- Two of these side by side hold a satellite receiver up on a folding mast.
- Datum: the mast's hinge; mm, with the mast upright.
- Foot: sockets of 8.4 bore, open at 26 above the hinge, with the rod's end at 9. They lean 14° sideways.
- Head: sockets of 8.4 bore in line with them, ending about 174 above the hinge.
- The rods are glued into foot and head, with a gap of 0.2 all round.
- Receiver: 35 g, at 180.
- Load: folded by hand, so allow a push of 20 N at the receiver, shared by the pair.
- Carried outdoors; the receiver has a compass.
- 240 a year.

The sockets settle an 8 mm outside diameter and a length of 170 mm. What remains is the stock. Steel would disturb the compass, so I take aluminium.

A push of 20 N at 154 mm above the foot's rim is 3.1 N m, or 1.5 N m a rod. A tube with a 1 mm wall has a section modulus of 34 mm³ and bears 45 MPa, far below the yield of 6061-T6. It weighs 10 g, where solid bar would weigh 23 g.

Both ends are cut square and disappear in their sockets, so the part is simply sawn from drawn tube.

The part in CadQuery (millimetres):

```python
"""Mast rod, drawn upright along its own axis. z = 0 is its lower end, which lies 9 above the hinge; in the mast it leans 14 degrees."""

import math
import cadquery as cq

MAST_LEAN = 14
MAST_H = 180
MAST_ROD_D = 8
MAST_ROD_Z = 9
MAST_HEAD_T = 4
MAST_ROD_WALL = 1


def cos(a):
    return math.cos(math.radians(a))


MAST_ROD_L = round((MAST_H - MAST_HEAD_T - MAST_ROD_Z) / cos(MAST_LEAN)) - 2
outside = MAST_ROD_D
bore = MAST_ROD_D - 2 * MAST_ROD_WALL
height = MAST_ROD_L

result = cq.Workplane("XY").circle(outside / 2).circle(bore / 2).extrude(height)
```
